- Carries a screwed stop nut at the mouth of a cornet's rear slide tube; 500 a year.
- Datum: the plane where the slide's ferrule rests when pushed home. Distances run back from it, into the tube.
- The tube ends at 5.4 mm. It is 13.5 mm outside, with a sliding bore of 12.6 mm.
- A leg of 12.56 mm slides through. At full pull its tip is only 15 mm back, so it needs all the guidance it can get.
- The nut has a 15 x 0.5 mm thread. It seats at 4.6 mm, and its inner lip occupies the first 0.8 mm.
- A yank on the slide puts 100 N on the nut, away from the tube.
- The nut comes off by hand for cleaning.
- Nearby joints are soft-soldered. Grease and moisture.

A 15 mm thread can't be cut on a tube of 13.5 mm, so a separate ring carries it. It is turned in C260 brass and soft-soldered over the tube's end with 1.4 mm of lap and a butt face. In a straight pull the lap alone takes 100 / (π x 13.5 x 1.4) = 1.7 MPa.

The tube stops behind the thread instead of running under it. That leaves the collar 0.85 mm of wall at the thread relief. In front of the tube's end the collar carries the 12.6 mm bore on for 3.8 mm, so the leg is still guided over 13.4 mm at full pull. Tube and collar are reamed together after soldering, to keep the bore in line.

The threaded neck, with its relief, runs from the seat at 4.6 mm to the front face at 1.6 mm, 0.8 mm short of the nut's lip.

The part in FreeCAD (millimetres):

```python
"""Stop collar. Its socket is soldered over the lower tube's end; under the thread it carries the sleeve's bore on."""

import FreeCAD as App
import Part
from FreeCAD import Vector

TUBE_D = 13.5
SLEEVE_BORE = 12.6
SOLDER_GAP = 0.05
THREAD_STOP = 1
STOP_THREAD = 15
STOP_SEAT = 4.6
STOP_END = 1.6
STOP_BACK = STOP_SEAT + 2.2
STOP_FLOOR = STOP_SEAT + 0.8  # the lower tube ends here in the stop collar, behind its thread


def neck(d, seat, length, depth=0.35):
    """Half section of a fine male thread from its shoulder: relief, crest, lead-in. A negative length runs down."""
    r, way = d / 2, 1 if length > 0 else -1
    points = [(r - depth, seat), (r - depth, seat + THREAD_STOP * way), (r, seat + (THREAD_STOP + depth) * way),
              (r, seat + length - depth * way), (r - depth, seat + length)]
    return points[::way]


socket, bore, r = (TUBE_D + SOLDER_GAP) / 2, SLEEVE_BORE / 2, STOP_THREAD / 2

start, end = Vector(r - 0.3, 0, -STOP_BACK), Vector(r + 0.3, 0, -STOP_SEAT)
chord = end - start
middle = (start + end) * 0.5 + Vector(chord.z, 0, -chord.x) * (0.3 / chord.Length)
rim = Part.Arc(start, middle, end).toShape()

points = neck(STOP_THREAD, -STOP_SEAT, STOP_SEAT - STOP_END) + [
    (bore, -STOP_END),
    (bore, -STOP_FLOOR),
    (socket, -STOP_FLOOR),
    (socket, -STOP_BACK),
]
outline = Part.makePolygon([end] + [Vector(x, 0, z) for x, z in points] + [start])

section = Part.Face(Part.Wire([rim] + outline.Edges))
result = section.revolve(Vector(0, 0, 0), Vector(0, 0, 1), 360)
Part.show(result)
```
